A toy car's lift arm opens each door through a short link between two 6 mm steel balls, 38.2 mm apart in normal use, on 2.6 mm necks that come in from opposite sides. Children will force the door: its ball may then be pushed up to 11.5 mm closer to the other one, or a few millimetres further away if the door is pressed shut while the arm is up. The link has to give way at a few newtons without breaking, find its normal length again when the door is shut, and go back on by finger pressure if it comes off altogether; it runs dry, and 200,000 a year are needed.

Giving way and coming back are both done by one slot with seats. The door's ball sits in a round seat at 38.2 mm. Three more seats lie 4.5 mm apart toward the arm, 13.5 mm in all, which covers the 11.5 mm, and one lies beyond.

Between seats the ball runs in a groove 5.7 mm wide, 0.3 mm less than itself, so it must spread the slot to move on. I expect 3 to 4 N, to be tested. The slot is closed at both ends, which ties its two sides together.

Acetal springs back after being spread and slides on steel without grease. The link is 2.4 mm thick. On each face the seats open to 5.78 mm, so a 6 mm ball snaps in under a finger and is held. The arm's end is a plain ring with the same kind of socket and a 1.6 mm wall. Both faces are alike, so one link serves left and right, and the moulding is stripped off the ball-shaped pins that form its seats.

The part in build123d (millimetres):

```python
"""Door link. A socket on the arm's ball, and a closed, grooved slot with five seats on the door's. A forced door snaps its ball from seat to seat and never reaches the slot's end;
shutting the door against its stop snaps it back. Past 40 degrees the door lifts the link off the ball, and a finger presses it on again."""

import math
from build123d import *

SILL_SCREW = (157.3, 23)
SHAFT = (122, 46.5)
ARM_Y = 38
ARM_T = 3.5
LINK_T = 2.4
BALL = 6
BALL_OUT = 5.8
DOOR_CRANK = (6.5, -116)
DOOR_GIVE = 4.5
DOOR_BALL = (SILL_SCREW[0], -(ARM_Y + ARM_T + BALL_OUT), 41)


def polar(r, degrees, centre=(0, 0)):
    return centre[0] + r * math.cos(math.radians(degrees)), centre[1] + r * math.sin(math.radians(degrees))


ARM_BALL = polar(*DOOR_CRANK, SHAFT)
DOOR_LINK = math.dist(ARM_BALL, DOOR_BALL[::2])

seats, groove = [DOOR_LINK + k * DOOR_GIVE for k in range(-3, 2)], BALL / 2 - 0.15
middle, run = (seats[0] + seats[-1]) / 2, seats[-1] - seats[0]
with BuildPart() as link:
    with BuildSketch():
        Circle(BALL / 2 + 1.6)
        Rectangle(seats[0], 4, align=(Align.MIN, Align.CENTER))
        with Locations((middle, 0)):
            SlotCenterToCenter(run, BALL + 3.6)
            SlotCenterToCenter(run, 2 * groove - 0.28, mode=Mode.SUBTRACT)
    extrude(amount=LINK_T / 2, both=True)
    with Locations((middle, 0, 0)):
        Cylinder(groove, run, rotation=(0, 90, 0), mode=Mode.SUBTRACT)
    with Locations([(x, 0, 0) for x in (0, *seats)]):  # the balls snap into these seats
        Sphere(BALL / 2 + 0.03, mode=Mode.SUBTRACT)
        Cylinder(BALL / 2 - 0.11, LINK_T, mode=Mode.SUBTRACT)

result = link.part
```
